- A shaker's slides run on pairs of parallel rods. One rod of each pair does the guiding; this block rides on the second, which must not fight it.
- Rod: ground stainless, 10 mm in diameter. It may wander 0.5 mm to either side of its true place.
- The block hangs under a 3 mm plate with two 4.8 mm holes, 25 mm apart, square to the rod.
- The rod's axis is 12 to 12.5 mm below the plate's underside. Where it is 12 mm, the block rests on the rod with up to 5 N.
- There is 25 mm of room under the plate.
- Motion: 25.4 mm strokes, up to 400 a minute, for up to a week; never oiled; damp air at up to 60 °C.
- Needed: 1,600 a year, as cheaply as possible.

With only 5 N to carry, this block needs low dry friction more than strength. Acetal gives that, ignores the damp and is cheap as flat bar. It is sawn to 25 × 36 × 22 mm and drilled in a jig, with no milling.

Freedom comes from a plain round bore of 13 mm on the 10 mm rod. Its centre lies 13.4 mm below the plate, lower than the rod, so the top of the bore is 6.9 mm down. With the rod's axis at 12 mm, the rod's top is at 7 mm, and the block settles on it after only 0.1 mm. There a rod that wanders 0.5 mm to one side lifts the block by less than 0.1 mm. Where the axis is at 12.5 mm, the rod has 1.2 mm free on either side.

Two 3.3 mm holes go right through, for 4.2 mm tapping screws that cut their own thread in the plastic. They keep 4.3 mm of wall to the bore.

The model, in FreeCAD:

```python
"""Float block."""

import FreeCAD as App
import Part
from FreeCAD import Vector

X = Vector(1, 0, 0)
Z = Vector(0, 0, 1)
PILOT = {3.5: 2.7, 4.2: 3.3}


def both(v):
    return -v, v


ROD_D = 10
BLOCK = (25, 36, 22)
BLOCK_BORE = ROD_D + 0.2
BLOCK_DROP = 12
BLOCK_PITCH = 25
FLOAT_BORE = 13  # on the second rod of each pair, which may be 1 out of parallel
FLOAT_DROP = BLOCK_DROP + (FLOAT_BORE - BLOCK_BORE) / 2

length, width, height = BLOCK
block = Part.makeBox(length, width, height, Vector(-length / 2, -width / 2, -height))

holes = [Part.makeCylinder(FLOAT_BORE / 2, length, Vector(-length / 2, 0, -FLOAT_DROP), X)]
for y in both(BLOCK_PITCH / 2):
    holes.append(Part.makeCylinder(PILOT[4.2] / 2, height, Vector(0, y, -height), Z))

result = block.cut(holes)
Part.show(result)
```
